- Side wall and leg of a toy robot with a tipping head and swinging arms.
- Datum: y rearward from the front face, z up from the floor's top. All panels are 3 mm.
- Front panel: tabs 8.4 long at (1.5, 10.5) and (1.5, 36.5), 2 mm screw at (1.5, 23.5).
- Motor plate: tab 11.5 long at (61, 31.5), screw at (61, 20.5).
- Battery plate: tab 8.4 high at z = 11, pushed in from the rear to y = 62.5.
- Arm axle: 2 mm, turning, at (21, 28). A hand can push it upward with 10 N.
- Head: square 3 mm peg, turning, at (60.5, 49); the closed head rests at z = 47.
- Floor: screw from below at y = 22; the leg passes through a slot from y = 29.9 to 53.6.
- Foot plate: top at z = -24.5, slot 9 long at y = 45.8, screw at y = 37.7.
- A 1.2 mm wire passes near (53, 4), drawn through with its ring terminal, 4.6 across, already on.
- 20,000 a year, built by children.

Wall, leg and both bearings are one piece of 3 mm plywood, so their positions come from one laser cut and the child has no leg to align.

The axle turns in a closed 2.25 mm hole. An open seat would let a hand lift the axle out; here 3.5 mm of wood lies above the hole before the two slits over it begin. The head's peg measures 4.24 mm across its corners and turns in a 4.6 mm hole, in an ear of 5.5 mm radius that leaves 3.2 mm of wall.

The leg is 23.5 mm wide and ends in a tab 0.08 mm longer than the foot's slot, with relief cuts that let it spring. The battery plate comes after the foot and from behind, so its notch is open to the rear and the reliefs sit in this panel. Slits 1.4 mm wide take the floor's and foot's screws. The wire gets a 9 × 3 mm slot, which its terminal passes edge-on.

The part in CadQuery (millimetres):

```python
"""Right side, drawn flat: x here is the brief's y, y is the brief's z, and the thickness runs inward from the outer face."""

import math

import cadquery as cq

T = 3
TAB = 8.4  # usual slot length
GRIP = 0.08  # a sprung tab is so much longer than its slot
TAB_LEAD = 0.4  # lead-in at a tab's tip
FINGER = 2.2  # sprung flank of a tab, and the depth of its root
RELIEF = 0.2  # cut that frees the flank
SLIT_W, SLIT_L = 1.4, 4.4  # edge slit that a screw bites into
CLEAR_D = 2.2
RUN_D = 2.25
PAD_T = 2
LEG_H = 24.5
BODY_H = 47
FOOT_Z = PAD_T + T
FLOOR_Z = FOOT_Z + LEG_H
CHEEK, CHEEK_RISE, CHEEK_R = 2.7, 5.5, 3  # the sides stand ahead of face and chest, with cut corners
BODY_REAR = 65.5
CHEST_SCREW_Z = 53
CHEST_TAB_PITCH = 26
FLOOR_SCREW_Y = 22
EAR_R = 5.5
EAR_HOLE = 4.6
WIRE_SLOT, WIRE_SLOT_AT = (9, 3), (53, 33.5)  # for the wire and its ring terminal
LEG_FRONT = 30
LEG_REAR = 53.5
LEG_TAB, LEG_TAB_Y, FOOT_SCREW_Y = 9, 45.8, 37.7
MOTOR_PLATE_Y = BODY_REAR - 2 * T  # its front face
ARM_AXIS = (21, 57.5)
HEAD_AXIS = (60.5, 78.5)
TONGUE_W, TONGUE_ROOM, TONGUE_ROOT, AXLE_BRIDGE = 2, 2.2, 3.4, 3.5
MOTOR_TAB, MOTOR_TAB_Z = 11.5, 61
MOTOR_SCREW_Z = 50
BAR_Z = 40.5


def pair(middle, pitch):
    return middle - pitch / 2, middle + pitch / 2


def slots(body, size, *places):
    return body.cut(cq.Workplane("XY").pushPoints(places).rect(*size).extrude(T))


def holes(body, diameter, *places):
    return body.cut(cq.Workplane("XY").pushPoints(places).circle(diameter / 2).extrude(T))


def sprung_tab(body, at, length=TAB):
    """A tab on a panel's edge; two L-shaped cuts let its flanks spring in the slot."""
    x, y = at
    half = (length + GRIP) / 2
    blank = (
        cq.Workplane("XY", origin=(x, y, 0))
        .polyline([(-half, 0), (half, 0), (half, TAB_LEAD - T), (half - TAB_LEAD, -T), (TAB_LEAD - half, -T), (-half, TAB_LEAD - T)])
        .close()
        .extrude(T)
    )
    body = body.union(blank)
    body = slots(body, (RELIEF, T + FINGER), *[(x + side * (length / 2 - FINGER), y + (FINGER - T) / 2) for side in (-1, 1)])
    return slots(body, (FINGER + RELIEF, RELIEF), *[(x + side * (length - FINGER) / 2, y + FINGER) for side in (-1, 1)])


def screw_slit(body, at):
    return slots(body, (SLIT_W, 2 * SLIT_L), at)


def body_side():
    """What both sides share: panel, leg, ear, axle seat and slots. The origin is the floor's level at y = 0."""
    ear = (HEAD_AXIS[0], HEAD_AXIS[1] - FLOOR_Z)
    axle_y, axle_z = ARM_AXIS[0], ARM_AXIS[1] - FLOOR_Z
    ear_start = ear[1] - math.sqrt(EAR_R**2 - (BODY_REAR - ear[0]) ** 2)
    body = (
        cq.Workplane("XY")
        .moveTo(0, 0)
        .lineTo(LEG_FRONT, 0)
        .lineTo(LEG_FRONT, -LEG_H)
        .lineTo(LEG_REAR, -LEG_H)
        .lineTo(LEG_REAR, 0)
        .lineTo(BODY_REAR, 0)
        .lineTo(BODY_REAR, ear_start)
        .threePointArc((ear[0], ear[1] + EAR_R), (ear[0] - EAR_R, ear[1]))
        .lineTo(ear[0] - EAR_R, BODY_H)
        .lineTo(0, BODY_H)
        .lineTo(-CHEEK, BODY_H - CHEEK_RISE)
        .lineTo(-CHEEK, CHEEK_RISE)
        .close()
        .extrude(T)
        .edges("|Z")
        .edges("<X")
        .fillet(CHEEK_R)
    )
    body = holes(body, EAR_HOLE, ear)
    body = sprung_tab(body, (LEG_TAB_Y, -LEG_H), LEG_TAB)
    body = screw_slit(body, (FOOT_SCREW_Y, -LEG_H))
    body = screw_slit(body, (FLOOR_SCREW_Y, 0))

    # axle seat, and the two slits over it
    bridge = axle_z + RUN_D / 2 + AXLE_BRIDGE
    body = holes(body, RUN_D, (axle_y, axle_z))
    for y, width, top in ((axle_y, RUN_D, BODY_H), (axle_y + (RUN_D + TONGUE_ROOM) / 2 + TONGUE_W, TONGUE_ROOM, BODY_H - TONGUE_ROOT)):
        body = slots(body, (width, top - bridge), (y, (top + bridge) / 2))

    # sprung notch for the battery plate
    body = slots(body, (2 * T, TAB), (BODY_REAR, BAR_Z - FLOOR_Z))
    for side in (-1, 1):
        z = BAR_Z - FLOOR_Z + side * (TAB / 2 + FINGER)
        body = slots(body, (2 * (T + FINGER), RELIEF), (BODY_REAR, z))
        body = slots(body, (RELIEF, FINGER + RELIEF), (BODY_REAR - T - FINGER, z - side * FINGER / 2))

    body = slots(body, (T, TAB), *[(T / 2, z - FLOOR_Z) for z in pair(CHEST_SCREW_Z, CHEST_TAB_PITCH)])
    body = slots(body, (T, MOTOR_TAB), (MOTOR_PLATE_Y + T / 2, MOTOR_TAB_Z - FLOOR_Z))
    body = holes(body, CLEAR_D, (T / 2, CHEST_SCREW_Z - FLOOR_Z))
    wire_slot = cq.Workplane("XY").center(WIRE_SLOT_AT[0], WIRE_SLOT_AT[1] - FLOOR_Z).slot2D(*WIRE_SLOT).extrude(T)
    return body.cut(wire_slot)


result = holes(body_side(), CLEAR_D, (MOTOR_PLATE_Y + T / 2, MOTOR_SCREW_Z - FLOOR_Z))
```
